Three arches hold up the sheet-metal hood of an orchard sprayer, and 450 of them are needed a year. From the machine's centre line and the top of its deck frame (mm), each stands on two flat sills, 30 wide, centred at ±608.5 with their tops at 8; the roof sheet lies on it with its underside at 845 out to ±330, then slopes down toward (±575, 785), while a tank below reaches 798 high and its strap fittings ±583. The middle arch stands over a groove in the tank, 70 wide, in which a steel strap lies with its top at 776 and its corners rounded to an outer radius of 128 about (±435, 648); the other two stand clear of the tank's ends. The worst load is a 100 kg person leaning on the middle of the roof, and the rearmost arch also takes a hatch spring's 400 N at (±565, 420); it is outdoors and often washed.

The person decides the section. Taken as a simple beam over 1,216 mm, the arch bends with 981 × 1.216 / 4 = 298 N m. Square tube of 30 × 30 × 2 in S235 then sees about 165 MPa, below its yield of 235, and the stiff corners help further. The spring adds little.

At 30 mm wide the legs match the sills and leave 10 mm to the strap fittings. Under the roof's flat the tube's lower side is at 815 mm, 39 mm above the strap. The slopes come nearer: they pass the strap's rounded corners by 8 mm, and beside the groove they would cut 14 mm into the tank, so the middle arch must stay over the groove. On a tall moulding the strap must not sit more than 8 mm high, or the arch will rest on it.

One length is bent four times, so there are no corner joints to weld and grind. The top follows the roof's flat and its 13.8° slopes, and the sheet rests on it directly. All bends share a centre-line radius of 110 mm, nearly four tube widths, which keeps the thin wall from buckling and needs one tool.

CAD program (build123d, mm):

```python
"""Hoop."""

import math
from build123d import *

SECTION = [(623.5, 1), (673.5, 180), (662, 680), (575, 785), (330, 845)]  # sill, crease, shoulder, eaves, roof
HOOP, HOOP_R = (30, 30, 2), 110
HOOP_X = 608
SILL_T = 8


def tube_section(size):
    w, h, wall = size
    with BuildSketch(mode=Mode.PRIVATE) as section:
        RectangleRounded(w, h, 2 * wall)
        RectangleRounded(w - 2 * wall, h - 2 * wall, wall, mode=Mode.SUBTRACT)
    return section.sketch


def both_sides(half):
    return [*half, *[(-p[0], *p[1:]) for p in reversed(half)]]


def bent(points, radius):
    """The centre line of rod or tube through the points, bent at one radius."""
    with BuildLine(mode=Mode.PRIVATE) as line:
        FilletPolyline(*points, radius=radius)
    return line.wire()


SILL, CREASE, SHOULDER, EAVES, ROOF = SECTION


def station(point, y):
    return point[0], y, point[1]


ROOF_SLOPE = math.atan2(ROOF[1] - EAVES[1], EAVES[0] - ROOF[0])
HOOP_CROWN = (ROOF[0] - HOOP[0] / 2 * math.tan(ROOF_SLOPE / 2), ROOF[1] - HOOP[0] / 2)
HOOP_PATH = both_sides([(HOOP_X, SILL_T), (HOOP_X, HOOP_CROWN[1] - (HOOP_X - HOOP_CROWN[0]) * math.tan(ROOF_SLOPE)), HOOP_CROWN])

with BuildPart() as hoop:
    sweep(Pos(HOOP_X, 0, SILL_T) * tube_section(HOOP), bent([station(p, 0) for p in HOOP_PATH], HOOP_R))

result = hoop.part
```
